Behind the robot's smoked visor we need a mask that hides the inside of the head and holds both eye displays and the camera in place. Make it for 100 robots a year.

Origin: centre of the head's widest section; x right, y back, z up, mm. The head's skin has half width 118, half depth 101.5 and dome height 118.5; the visor's inner face lies 2.9 under it.

Each eye is a round board, 74.4 across, with three holes on radius 34.2. Its front lies 7 behind the point (±53, -60, 61) and faces 30 degrees outward and 32 up. A diffuser ring, 63 across and 2 thick, goes in front of it.

The camera board has holes 28 x 28. Its front lies 22 behind (0, -91.3, 51.5) and faces 22.5 degrees up; the lens is 14 across.

A frame underneath, at z = -4.5, has holes at (±66, -68) and (0, -85). The only load is the weight of these parts.

Three devices look in three directions from one curved sheet. Powder printing in black PA12 makes that in one piece, with no supports to clean out of the eye tubes.

The sheet is 1.6 mm thick and follows the head 4.2 mm under its skin, so it stays 1.3 mm clear of the visor.

Behind each eye opening a tube, 67 mm outside and 63.6 mm inside, runs back to the board and keeps the light from spreading behind the visor. The opening is 61 mm, smaller than the diffuser ring. This leaves a ledge, at least 1 mm thick, against which the ring is bonded from behind.

Small bosses round each tube and four slim posts for the camera take 2.2 mm thread-forming screws. The lens has a 15 mm hole, 0.5 mm clear all round. Three legs, 8 mm wide, stand on the frame, so the whole eye unit can be built on the bench and screwed in from below.

CAD program (CadQuery, mm):

```python
"""Eye baffle."""

import math
import cadquery as cq

SEAM = 0.3
PILOT = {2.2: 1.8, 2.9: 2.4}            # for thread-forming screws, which go into nylon only
SMALL_BOSS_D = 6
HEAD_A, HEAD_H = 118, 118.5
HEAD_B = 101.5
CHIN = [(0, -28.5), (30, -27.7), (55, -24.7), (80, -20.6), (100, -17.6), (111, -12.8), (116.5, -7)]     # half width, z
VISOR_RAKE = 25                         # the visor looks this far upward; its outline lies square to that
VISOR = [(0, 73.5), (22, 74), (42, 75), (60.5, 74.5), (76, 69), (89.5, 57), (98.5, 38), (101.5, 16), (98.5, 0), (89, -12), (73.5, -17.5), (55.5, -16), (36, -10.5), (18, -5.3), (0, -3.3)]
BAFFLE_UNDER, BAFFLE_T = 4.2, 1.6
BAFFLE_FEET = [(66, -68), (-66, -68), (0, -85)]
EYE_AT, EYE_YAW, EYE_PITCH = (53, -60, 61), 30, 32
EYE_RING, EYE_WINDOW_D, EYE_TUBE_D = (63, 54, 2), 61, 67
EYE_LEDGE = 1                           # the least of the mask that stands before a ring and over its board's screws
EYE_BOARD_BACK = EYE_LEDGE + 6
EYE_SCREW_R = 34.2
CAMERA_AT, CAMERA_PITCH = (0, -91.3, 51.5), 22.5
CAMERA_BACK = 22
CAMERA_HOLES = 28
LENS = (14, 17)
CARRIER_Z = -4.5


def corners(width, height):
    return [(s * width / 2, t * height / 2) for t in (1, -1) for s in (1, -1)]


def ring_of(radius, count, start=0):
    return [(radius * math.cos(a), radius * math.sin(a)) for a in (math.radians(start + 360 * k / count) for k in range(count))]


EYE_HOLES = ring_of(EYE_SCREW_R, 3, 90)


def rods(work, points, diameter, length):
    """Round bosses or holes that start on a workplane."""
    return work.pushPoints(points).circle(diameter / 2).extrude(length)


def inward(curve, share, depth):
    """The point at depth to the left of a flat curve."""
    way = curve.tangentAt(share)
    return curve.positionAt(share) + cq.Vector(-way.y, way.x, 0) * depth


def top_of(body, plane, place):
    """The highest point of a body over a place on a plane."""
    line = cq.Edge.makeLine(plane.toWorldCoords((place.x, place.y, 0)), plane.toWorldCoords((place.x, place.y, 200)))
    return max((v.Center() for v in line.intersect(body).Vertices()), key=lambda hit: hit.dot(plane.zDir))


def oval_body(profile, depth, ratio, shares):
    """Ellipses lofted along a front profile, at depth under it."""
    points = [inward(profile, share, depth) for share in shares]
    return cq.Solid.makeLoft([
        cq.Wire.makeEllipse(p.x, p.x * ratio, cq.Vector(0, 0, p.y), cq.Vector(0, 0, 1), cq.Vector(1, 0, 0))
        for p in points
    ])


def head(depth=0.0):
    """The head as one solid, at depth under its skin: an elliptic dome on a shallow bowl."""
    dome = [(HEAD_A * math.cos(a), HEAD_H * math.sin(a)) for a in (math.radians(15 * k) for k in range(7))]
    profile = cq.Edge.makeSpline([cq.Vector(x, z, 0) for x, z in CHIN + dome], tangents=[cq.Vector(1, 0, 0), cq.Vector(-1, 0, 0)])
    return oval_body(profile, depth, (HEAD_B - depth) / (HEAD_A - depth), [0.01 + 0.98 * k / 40 for k in range(41)])


def raked_plane(origin, pitch):
    """A plane that looks forward and this far upward."""
    a = math.radians(pitch)
    return cq.Plane(origin=origin, xDir=(1, 0, 0), normal=(0, -math.cos(a), math.sin(a)))


VISOR_PLANE = raked_plane((0, 0, 0), VISOR_RAKE)
CAMERA_PLANE = raked_plane(CAMERA_AT, CAMERA_PITCH)


def eye_plane(side):
    return cq.Plane(
        cq.Location((side * EYE_AT[0], EYE_AT[1], EYE_AT[2]))
        * cq.Location((0, 0, 0), (0, 0, 1), side * EYE_YAW)
        * cq.Location((0, 0, 0), (1, 0, 0), 90 - EYE_PITCH)
    )


def visor_outline(lap=0.0):
    points = [*VISOR[::-1], *[(-x, v) for x, v in VISOR[1:-1]]]
    line = cq.Edge.makeSpline([cq.Vector(x, v, 0) for x, v in points], periodic=True)
    return cq.Edge.makeSpline([inward(line, k / 60, -lap) for k in range(60)], periodic=True)


def visor_cone(under, lap=0.0):
    """From the head's centre through the visor's outline at a depth under the skin, so that an edge cut by it stands square to its wall."""
    skin, line, count = head(under), visor_outline(lap), 60
    rim = [top_of(skin, VISOR_PLANE, line.positionAt(k / count)) for k in range(count)]
    wires = []
    for depth in (20, 120):
        points = [p * (depth / p.dot(VISOR_PLANE.zDir)) for p in rim]
        edge = cq.Edge.makeSpline(points, periodic=True, parameters=list(range(count + 1)))
        wires.append(cq.Wire.assembleEdges([edge]))
    return cq.Solid.makeLoft(wires, True)


ring_d = EYE_RING[0]
camera_screws = corners(CAMERA_HOLES, CAMERA_HOLES)
camera = cq.Workplane(CAMERA_PLANE)
camera_board = camera.workplane(offset=-CAMERA_BACK)

shell = (
    cq.Workplane(obj=visor_cone(BAFFLE_UNDER, 1))
    .intersect(cq.Workplane(obj=head(BAFFLE_UNDER)))
    .cut(cq.Workplane(obj=head(BAFFLE_UNDER + BAFFLE_T)))
)

mounts = rods(camera_board, camera_screws, SMALL_BOSS_D - 1, CAMERA_BACK)
openings = (
    rods(camera, [(0, 0)], LENS[0] + 1, -CAMERA_BACK)
    .union(rods(camera_board, camera_screws, PILOT[2.2], 6))
    .union(rods(cq.Workplane("XY", origin=(0, 0, CARRIER_Z)), BAFFLE_FEET, PILOT[2.9], 8))
)
for s in (1, -1):
    eye_board = cq.Workplane(eye_plane(s)).workplane(offset=-EYE_BOARD_BACK)
    eye_ledge = cq.Workplane(eye_plane(s)).workplane(offset=-EYE_LEDGE)
    mounts = (
        mounts
        .union(rods(eye_board, [(0, 0)], EYE_TUBE_D, 20))
        .union(rods(eye_board, ring_of(EYE_SCREW_R + 0.3, 3, 90), SMALL_BOSS_D - 0.5, 20))
    )
    openings = (
        openings
        .union(rods(eye_ledge, [(0, 0)], EYE_WINDOW_D, 20))
        .union(rods(eye_ledge, [(0, 0)], ring_d + 2 * SEAM, -EYE_BOARD_BACK))
        .union(rods(eye_board, EYE_HOLES, PILOT[2.2], 5.5))
    )
for x, y in BAFFLE_FEET:
    foot = cq.Workplane("XY").box(8, 23.5, (21 if x else 43) - CARRIER_Z, centered=False)
    mounts = mounts.union(foot.translate((x - 4, y - 20, CARRIER_Z)))
mounts = mounts.intersect(cq.Workplane(obj=head(BAFFLE_UNDER + BAFFLE_T / 2)))

result = shell.union(mounts).cut(openings)
```
